Under the 13 kg battery of a tracked robot goes a soft layer that keeps its case off a steel tray and damps rattling. Twenty a year.
- The battery's base is 240 × 290 mm, centred on the tray.
- The tray's floor is flat, 242 mm wide between side walls with 2 mm inside bends, and 270 mm long.
- Four nuts of 8.7 mm diameter stand on the floor. With their screw ends they are 3 mm high. From the tray's centre they lie at ±100 mm across, and at 82 mm forward and 35 mm rearward.
- The battery may stand at most 8 mm above the floor.
- The layer stays in place when the battery is lifted out.

The battery must rest on rubber, never on the nuts. A 6 mm sheet of EPDM leaves 3 mm between the screw ends and the case. Four 14 mm holes clear the 8.7 mm nuts by more than 2.5 mm all round, so the pad lies flat even if it is glued in a little off centre.

It measures 230 × 266 mm with 5 mm corners. That keeps it 6 mm from each side wall, clear of the bends, and 2 mm inside the floor's ends. The battery's 128 N spreads over some 60,000 mm², about 0.002 MPa, so the rubber hardly sinks.

The outline and holes are laser-cut in one go, which suits this small number without a die.

The part in CadQuery (millimetres):

```python
"""Battery pad."""

import cadquery as cq


def pairs(*points):
    """Each place with its twin across the centre line."""
    return [(side * x, y) for x, y in points for side in (1, -1)]


BATTERY = (240, 290, 160)
BATTERY_Y = 322
BATTERY_PAD = 6
BATTERY_SCREWS = pairs((100, 240), (100, 357))


def plate(w, l, t, r):
    return cq.Workplane("XY").rect(w, l).extrude(t).edges("|Z").fillet(r)


pad = (
    plate(BATTERY[0] - 10, BATTERY[1] - 24, BATTERY_PAD, 5)
    .faces(">Z")
    .workplane(origin=(0, 0, BATTERY_PAD))
    .pushPoints([(x, y - BATTERY_Y) for x, y in BATTERY_SCREWS])
    .hole(14)
)

result = pad
```
